Two 8 mm metal tubes pass down through the 3 mm plastic deck of a boat's hydraulic oil tank, each through a 12 mm hole, and each needs a seal that keeps sloshing transmission fluid in the tank; there is no pressure and the tubes don't move in use. The seals are in the deck first, and the pump is then lowered with both tubes pointing down, so they must find their way in unseen. Measured from the tighter hole's axis and the deck's top, a post stands 8.6 mm to one side, a nut comes down to 3.5 mm above, and a hose begins 8.7 mm below; at two per unit, 10,000 are needed a year.

The seal has to grip a tube and a hole at once and stay put while the tube is pushed through it. Nitrile suits the oil, and it stretches enough for the grommet to snap into the hole.

The bore is 7.6 mm, so the 8 mm tube stretches it by 0.4 mm. Its mouth opens to 9 mm at the top, which guides a tube that arrives slightly off centre. The 12.3 mm waist is a light press in the 12 mm hole.

A 16 mm flange on top stops the tube from dragging the grommet through. Below the deck a 13.3 mm bead keeps it from lifting out, and the nose tapers to 11.3 mm so that it enters by hand. The flange is 2 mm thick and stays 1.5 mm under the nut and 0.6 mm from the post.

The mould parts under the flange. The bead is shallow enough to strip out of a plain cavity.

The model, in CadQuery:

```python
"""Grommet."""

import cadquery as cq

WALL = 3
PICKUP_D = 8
GROMMET_HOLE = 12


def half_section(*points):
    """The section of a round piece, from (diameter, z) corners."""
    return cq.Workplane("XZ").polyline([(d / 2, z) for d, z in points]).close()


waist, bore = GROMMET_HOLE + 0.3, PICKUP_D - 0.4
grommet = half_section(
    (bore, -WALL - 2),
    (waist - 1, -WALL - 2),
    (waist + 1, -WALL),
    (waist, -WALL),
    (waist, 0),
    (16, 0),
    (16, 2),
    (bore + 1.4, 2),
    (bore, 0),
).revolve(360, (0, 0, 0), (0, 1, 0))

result = grommet
```
